This is the rear cover of a robot's load cabinet, with a status light in it. Datum: x from the middle, z from the floor, depth forward from the rearmost face.

- Covers x = ±180, from the deck at z = 300 to the roof at z = 961
- Side and roof covers begin at depth 17.5
- Two posts, x = ±157 to ±177, have their rear faces at depth 20; fixing points at x = ±167, z = 366, 585 and 895, on separate spacers bonded inside
- Inner wall at depth 40
- Light lens 344 × 16 mm, upright, centred at z = 624, standing 1 mm proud of the skin, with a 5 mm flange bonded from behind; flange and light bar need 10 mm behind the skin
- The lens must lie at least 20 mm deep, safe from walls the robot backs against
- The broad face must not drum
- 10 to 40 °C; 200 a year

A shallow cover of 360 × 660 mm at 200 a year suits vacuum forming: one tool, 3 mm ABS sheet that ends up about 2.5 mm thick, then routing. All walls lean by 3° or more for release.

The lens has to lie deep, and a large flat face would drum. One bevelled recess answers both. It narrows from 316 × 620 mm at the face to 124 × 394 mm at 28 mm depth, with slopes gentle enough to form without webbing. A field round the light rises 3.5 mm from its floor, so the protruding lens ends 23.5 mm deep and the light bar still clears the inner wall.

A 17 mm lip runs round sides and top and leaves a 0.5 mm seam to the neighbouring covers. The recess is deeper than the lip, so the router trims the rim round it. The flat border left outside the recess faces the posts and takes the spacers.

CAD program (CadQuery, mm):

```python
"""Back skin. x and y are the product's x and z; z = 0 on the rim of its lip, at depth 17, and z runs rearward, against the depth."""

import math
import cadquery as cq

HALF_W = 180
DECK_Z = 300
ROOF_Z = 961
SEAM = 0.5
DRAFT = 3
SKIN_R = 9
SKIN_LOW = DECK_Z + SEAM
BACK_T, BACK_LIP, BACK_R = 2.5, 17, 7
RECESS_Z, RECESS, RECESS_FLOOR, RECESS_DEEP, RECESS_R = 626, (316, 620), (124, 394), 28, 22
PAD_RISE, PAD_SLOPE = 3.5, 28
LIGHT_Z = 624
LIGHT_L = 344
LIGHT_W = 16


def d_shape(width, height, r):
    """A rectangle with rounded corners."""
    return cq.Sketch().rect(width, height).vertices().fillet(r).reset()


RUN_OUT = 22  # a form runs on by so much past a trimmed edge


def back_form(inward, below):
    """The back skin's outer surface with its bevelled recess, or the one so far inside it."""
    face = BACK_LIP - inward
    floor = face - RECESS_DEEP
    low = SKIN_LOW - RUN_OUT
    draft = math.radians(DRAFT)
    grow = below * math.tan(draft) - inward / math.cos(draft)
    form = (
        cq.Workplane("XY", origin=(0, (low + ROOF_Z) / 2, -below))
        .placeSketch(d_shape(2 * (HALF_W + grow), ROOF_Z - low + 2 * grow, SKIN_R + grow))
        .extrude(face + below, taper=DRAFT)
        .faces(">Z")
        .edges()
        .fillet(BACK_R - inward)
    )
    recess = (
        cq.Workplane("XY", origin=(0, RECESS_Z, face))
        .placeSketch(
            d_shape(*RECESS, RECESS_R),
            d_shape(*RECESS_FLOOR, RECESS_R).moved(cq.Location((0, 0, -RECESS_DEEP))),
        )
        .loft()
    )
    # raised field round the light
    field = (
        cq.Workplane("XY", origin=(0, RECESS_Z, floor))
        .placeSketch(d_shape(*RECESS_FLOOR, RECESS_R))
        .extrude(PAD_RISE, taper=90 - PAD_SLOPE)
    )
    return form.cut(recess).union(field)


deep = RECESS_DEEP - BACK_LIP + BACK_T
below_seam = cq.Workplane("XY").box(4 * HALF_W, SKIN_LOW, 2 * RECESS_DEEP, centered=(True, False, True))

# the lip is trimmed shorter than the recess is deep
lip_trim = (
    cq.Workplane("XY", origin=(0, RECESS_Z, 0))
    .rect(4 * HALF_W, ROOF_Z)
    .rect(*RECESS)
    .extrude(-RECESS_DEEP)
)

light_slot = (
    cq.Workplane("XY", origin=(0, LIGHT_Z, 0))
    .slot2D(LIGHT_L + SEAM, LIGHT_W + SEAM, 90)
    .extrude(RECESS_DEEP, both=True)
)

result = (
    back_form(0, deep + 1)
    .cut(back_form(BACK_T, deep + 2))
    .cut(below_seam)
    .cut(lip_trim)
    .cut(light_slot)
)
```
